The lower end of a gantry's vertical ram needs a face to which a robot arm's mount can be attached and removed. The ram is a 300 x 150 mm tube with a 5 mm wall, and cables run down inside it. On its front face two rails, on pads 30 mm wide, end 3 mm above this part at 120 mm either side of the axis. At the top of the stroke a rubber buffer, 40 mm across, lands on the part 98 mm in front of the axis, and the part comes level with a plate whose face is 121 mm in front. The mount will be drilled to match; its top is hollowed 3 mm deep within 90 mm in front of and behind the axis. The arm hangs with 3.0 kN and pushes sideways with 1.1 kN, 177 mm lower. Twenty are needed yearly.

The load is light for a plate this size, so access and flatness decide the shape. It is 350 x 236 mm: the front edge, 118 mm from the axis, passes the plate at 121 mm with 3 mm to spare.

Eight M12 screws sit in two rows, 103 mm in front of and behind the axis. Their 18 mm heads clear the tube's wall by 19 mm. Along each row they stand at ±45 and ±155 mm, which misses the rails at ±120 mm and leaves 72 mm free in the middle for the buffer. A reamed 10 mm pin hole in each row fixes the position.

The flange is laser-cut S235, welded to the ram. Only two lands, 30 mm wide, are then milled, down to 13 mm. The middle stays 2 mm proud and sits in the mount's 3 mm hollow. A 276 x 128 mm window passes the cables.

The part in build123d (millimetres):

```python
"""Ram flange. Its lands are z = 0."""

from build123d import *

def grid(xs, ys):
    return [(x, y) for x in xs for y in ys]


CLEAR = {5: 5.5, 6: 6.6, 8: 9, 10: 11, 12: 13.5, 20: 22}  # ISO 273 clearance holes
DOWEL = 10
FACED_T, FACING, LAND = 13, 2, 30  # a bolted plate of a weldment bears on a land along two edges, milled after welding
RAM_FLANGE, RAM_WINDOW = (350, 236), (276, 128)
MOUNT_SCREW_Y = (RAM_FLANGE[1] - LAND) / 2
MOUNT_SCREWS, MOUNT_DOWELS = (grid(xs, (-MOUNT_SCREW_Y, MOUNT_SCREW_Y)) for xs in ((-155, -45, 45, 155), (0,)))


def outline(points, radius=0):
    with BuildSketch() as shape:
        with BuildLine():
            Polyline(*points, close=True)
        make_face()
        if radius:
            fillet(shape.vertices(), radius)
    face = shape.sketch.face()
    return Sketch([face if face.normal_at().Z > 0 else -face])


def span(x0, x1, y0, y1, radius=0):
    return outline([(x0, y0), (x1, y0), (x1, y1), (x0, y1)], radius)


def oblong(w, h, radius=0):
    return span(-w / 2, w / 2, -h / 2, h / 2, radius)


def holes(d, places):
    with Locations(*places):
        Hole(d / 2)


def window(sketch, places=((0, 0),)):
    for place in places:
        at = place if isinstance(place, Location) else Pos(*place)
        extrude(at * sketch, amount=50, both=True, mode=Mode.SUBTRACT)


length, w = RAM_FLANGE
with BuildPart() as flange:
    extrude(oblong(length, w, 6), amount=FACED_T)
    extrude(oblong(length, w - 2 * LAND), amount=-FACING)
    window(oblong(*RAM_WINDOW, 8))
    holes(CLEAR[12], MOUNT_SCREWS)
    holes(DOWEL, MOUNT_DOWELS)

result = flange.part
```
